The work head of a welding positioner tilts in two plain bushes, one in each sheet-steel upright. The sheet is too thin to hold a bush, so a boss does. Distances are from the upright's outer face.

- Upright: 3 mm thick, with a 42.4 mm hole and round it four 5.5 mm holes for M5 screws, on a 54 mm circle at 45 degrees to the vertical. It is welded and painted before the boss goes on, and its large hole may be 0.2 mm out of line with the opposite one.
- Bush, rolled from composite strip and pressed in: 34 mm outside, body 14 mm long, flange 42 mm across and 2 mm thick. The flange faces the head, with its running face 7 mm inward.
- Load: 2 kN radially when the head is cranked hard into its end stop; 280 N outward along the axis.
- Outside, a turning cap passes 9.6 mm away.
- Inside, the head's side turns 9 mm inward at one of the uprights.
- 2,000 a year, for dusty shops.

A 14 mm bush needs a seat far longer than 3 mm of sheet, and one that welding has not pulled out of round. I therefore make the boss a separate turned ring, screwed on after painting.

The bore is 34 mm H7 and 14 mm long: 9 mm in the flange outside and 5 mm in a spigot through the upright. The spigot's end is 42 mm across, as wide as the bush flange. A sharp edge on the bore there would scrape the bush going in and catch the bend under its flange, so that the flange stands off. I therefore give that edge a chamfer of 1.7 mm x 45 degrees. This leaves 12.3 mm of seat, which at 2 kN sees 2,000 / (34 x 12.3) = 4.8 MPa, and a ring 2.3 mm wide behind the flange. Spigot, shoulder and seat are cut in one chucking, which keeps the bore square to the upright.

The 42 mm spigot has 0.2 mm of play all round in its hole. The boss can shift by that much to line up with the other one before its screws are tightened. They are tightened from inside, where the head will leave only 6 mm, too little for a key. So each boss is set and tightened before the head goes in, in a jig that puts the bush at the same place in both uprights.

Four M5 threads on a 54 mm circle lie outside the bush flange. The boss is 70 mm across. Free-cutting steel suits a part that is only turned, drilled and tapped.

The model, in FreeCAD:

```python
"""Pivot boss."""

import FreeCAD as App
import Part
from FreeCAD import Vector
from math import cos, radians, sin

BOSS_D, BOSS_T, BOSS_SPIGOT, BOSS_SPIGOT_L, BOSS_CIRCLE = 70, 9, 42, 5, 54
TRUNNION_D = 30
PIVOT_BUSH = (TRUNNION_D, 34, 16, 42, 2)
BUSH_CHAMFER = 1.7  # clears the bend under the bush's flange


def polar(r, angle):
    return r * cos(radians(angle)), r * sin(radians(angle))


def circle_of(d, count, start=0):
    return [polar(d / 2, start + 360 * k / count) for k in range(count)]


def boss(d, z0, z1, at=(0, 0)):
    return Part.makeCylinder(d / 2, z1 - z0, Vector(at[0], at[1], z0))


BOSS_SCREWS = circle_of(BOSS_CIRCLE, 4, 45)

ring = boss(BOSS_D, 0, BOSS_T)
top_edge = [e for e in ring.Edges if abs(e.CenterOfMass.z - BOSS_T) < 1e-6]
ring = ring.makeChamfer(1.5, top_edge)
ring = ring.fuse(boss(BOSS_SPIGOT, -BOSS_SPIGOT_L, 0)).removeSplitter()
ring = ring.cut(boss(PIVOT_BUSH[1], -BOSS_SPIGOT_L, BOSS_T))  # H7 for the bush
ring = ring.cut(Part.makeCone(PIVOT_BUSH[1] / 2 + BUSH_CHAMFER, PIVOT_BUSH[1] / 2, BUSH_CHAMFER, Vector(0, 0, -BOSS_SPIGOT_L)))
ring = ring.cut([boss(5, 0, BOSS_T, p) for p in BOSS_SCREWS])

result = ring.removeSplitter()
Part.show(result)
```
